The column of an antenna scanner stands on a beam that turns, and its foot must be adjustable so that the machine's axes can be made to meet. Design the foot under the column. Datum: column axis, +y toward the antenna.

- Column: steel tube 100 x 100 x 4 mm. Two 4 mm gusset plates, 88 mm over their outsides, run from it to y = 262.
- Beam pad below: M10 threads at (±63, -40), (±63, 55) and (±63, 240); 8 mm dowels at (±63, 150); a 50 mm cable hole on the axis.
- Shims 50 mm square go under each screw.
- Room: x ±80, y -70 to 345.
- Moments at the foot: 350 N m sideways, 120 N m fore and aft.
- Painted steel surroundings, indoors. Five needed a year.

S235 welds to the column without trouble, and a laser cuts the outline, the screw holes and the cable hole without tooling. The plate is 150 x 372 x 10 mm, from y = -67 to 305, so it carries both column and gusset.

Sideways load governs. The screw rows are 126 mm apart, so 350 N m pulls 350 / 0.126 / 3 = 0.93 kN at each screw. The screws sit 13 mm outside the column wall and 19 mm outside the gusset. Over a 30 mm strip of 10 mm plate that bends with at most about 35 MPa, well within S235.

Six 11 mm holes leave the M10 screws room while the shims are chosen. The program draws the two 8 mm dowel holes finished, but the laser leaves them out. They are drilled and reamed through flange and pad together only after the column stands true, so they fix the aligned position. The underside is faced after welding, since the weld heat pulls the plate out of flat; it is therefore cut from 12 mm plate and faced down to 10 mm. A 50 mm hole passes the cables.

CAD program (CadQuery, mm):

```python
"""Column flange."""

import cadquery as cq


def both_sides(*points):
    return [(side * a, b) for a, b in points for side in (-1, 1)]


CLEAR = {2.5: 2.9, 3: 3.4, 4: 4.5, 5: 5.5, 6: 6.6, 8: 9, 10: 11, 12: 13.5}
CABLE_HOLE = 50
FOOT_W = 150
FOOT_Y = (-67, 305)
FLANGE_T = 10
FOOT_SCREWS, FOOT_DOWELS = both_sides((63, -40), (63, 55), (63, 240)), both_sides((63, 150))


def foot_plate(t, screw_hole):
    plate = (
        cq.Workplane("XY")
        .center(0, sum(FOOT_Y) / 2)
        .rect(FOOT_W, FOOT_Y[1] - FOOT_Y[0])
        .extrude(t)
        .edges("|Z")
        .fillet(5)
    )
    holes = (
        cq.Workplane("XY")
        .circle(CABLE_HOLE / 2)
        .pushPoints(FOOT_SCREWS)
        .circle(screw_hole / 2)
        .pushPoints(FOOT_DOWELS)
        .circle(8 / 2)
        .extrude(t)
    )
    return plate.cut(holes)


def make_column_flange():
    return foot_plate(FLANGE_T, CLEAR[10])


result = make_column_flange()
```
